Quadcopters land on their arm ends and hit things with them. This part protects the end of one arm and is also its landing foot. Datum: the arm's underside at the motor's axis, x outward.

- The arm is 6 mm thick. Its end is 22.4 mm wide from x = 4 to x = 10, then tapers to a blunt tip at x = 25.3.
- The motor stands on the arm. Four M3 x 12 screws on a 19 mm circle come up through this part and the arm into the motor's 3.5 mm base. The motor's winding starts 4 mm above the arm, and the screws mustn't touch it.
- Those screws must stay tight. Aluminium spacers, 4.5 mm outside and 3 mm long, are available for them.
- The arm has an 8 mm hole on the axis, to be left open.
- The body's lowest screw heads are 4.65 mm below the datum and must clear the ground.
- Loaded aircraft: 3 kg, on four such feet.
- 40,000 a year, used outdoors.

A guard that takes knocks has to be soft, and a soft part under a screw head creeps until the screw is loose. So the piece is moulded in TPU, and its four screw holes are 4.3 mm, which grips the 4.5 mm spacers. The floor is 3.2 mm thick against their 3 mm: the screws squeeze it by 0.2 mm and then bear on metal. They reach 12 - 3 - 6 = 3 mm into the motor, 1 mm short of the winding.

A rim 1.6 mm thick wraps the arm's end from x = 8 outward, with 0.15 mm of play. It is 5.5 mm high, so it stays below the arm's top face.

The foot stands at x = 17 and reaches 8 mm below the arm, which keeps the screw heads 3.35 mm off the ground. It is 10 mm across the arm, 6 mm along it, and tapers by 8 degrees. The rim has slight draft, and all holes run the same way, so a plain two-part mould releases it.

The model, in OpenSCAD:

```openscad
// Arm guard. Origin on the arm's underside, at the motor's axis.

$fn = 96;
eps = 0.01;

QUADRANTS = [[-1, -1], [1, -1], [1, 1], [-1, 1]];  // signs of x and y at the four motor screws
ARM_T = 6;
ARM_Z = 8;  // height of the arm's underside above the ground

// corners [x, y, radius]
ARM_EDGE = [[-9, 11.2, 3], [-4, 11.2, 2], [0, 9.2, 3], [4, 11.2, 2]];
ARM_TIP = [[10, 11.2, 3], [25.3, 3.6, 5]];
MOTOR_PCD = 19;  // four M3 on the 19 mm circle of 28 mm motors
SHAFT_HOLE = 8;
GUARD_FLOOR = 3.2;
GUARD_WALL = 1.6;
GUARD_PLAY = 0.15;
GUARD_FROM = 8;
GUARD_DRAFT = 1;
LIMITER_HOLE = 4.3;
FOOT_X = 17;
FOOT_L = 6;
FOOT_W = 10;
FOOT_DRAFT = 8;

function unit(v) = v / norm(v);

// Points of the arc that rounds a corner [x, y, radius] between its neighbours.
function rounded(before, corner, after) =
    let (
        at = [corner.x, corner.y],
        radius = corner.z,
        back = unit([before.x, before.y] - at),
        ahead = unit([after.x, after.y] - at),
        half = acos(back * ahead) / 2,
        centre = at + unit(back + ahead) * radius / sin(half),
        start = at + back * radius / tan(half) - centre,
        turn = sign(cross(ahead, back)) * (180 - 2 * half),
        steps = ceil($fn * abs(turn) / 360)
    )
    [for (i = [0:steps])
        let (a = turn * i / steps)
        centre + [start.x * cos(a) - start.y * sin(a), start.x * sin(a) + start.y * cos(a)]];

function flip_y(corners) =
    [for (i = [len(corners) - 1:-1:0]) [corners[i].x, -corners[i].y, corners[i].z]];

// A face through corners [x, y, radius], each rounded with its radius.
module outline(corners) {
    n = len(corners);
    polygon([for (i = [0:n - 1])
        each rounded(corners[(i + n - 1) % n], corners[i], corners[(i + 1) % n])]);
}

module pad() {
    side = concat([[-12, 6, 3]], ARM_EDGE, ARM_TIP);
    outline(concat(side, flip_y(side)));
}

module rim() {
    intersection() {
        offset(delta = GUARD_PLAY + GUARD_WALL) pad();
        translate([GUARD_FROM, -50]) square(100);
    }
}

// A convex profile raised to h, its sides leaning inwards by draft; it reaches eps below z = 0.
module drafted(h, draft) {
    hull() {
        translate([0, 0, -eps]) linear_extrude(eps) children();
        translate([0, 0, h - eps]) linear_extrude(eps)
            offset(delta = -h * tan(draft)) children();
    }
}

module wall() {
    difference() {
        drafted(ARM_T - 0.5, GUARD_DRAFT / 2) rim();
        translate([0, 0, -eps])
            drafted(ARM_T, -GUARD_DRAFT / 2) offset(delta = GUARD_PLAY) pad();
    }
}

module base() {
    translate([0, 0, -GUARD_FLOOR]) linear_extrude(GUARD_FLOOR) difference() {
        union() {
            pad();
            rim();
        }
        for (q = QUADRANTS)
            translate(q * MOTOR_PCD / sqrt(2) / 2) circle(d = LIMITER_HOLE);
        circle(d = SHAFT_HOLE);
    }
}

module foot() {
    translate([FOOT_X, 0, -GUARD_FLOOR]) mirror([0, 0, 1])
        drafted(ARM_Z - GUARD_FLOOR, FOOT_DRAFT)
            hull() for (s = [-1, 1])
                translate([0, s * (FOOT_W - FOOT_L) / 2]) circle(d = FOOT_L);
}

union() {
    wall();
    base();
    foot();
}
```
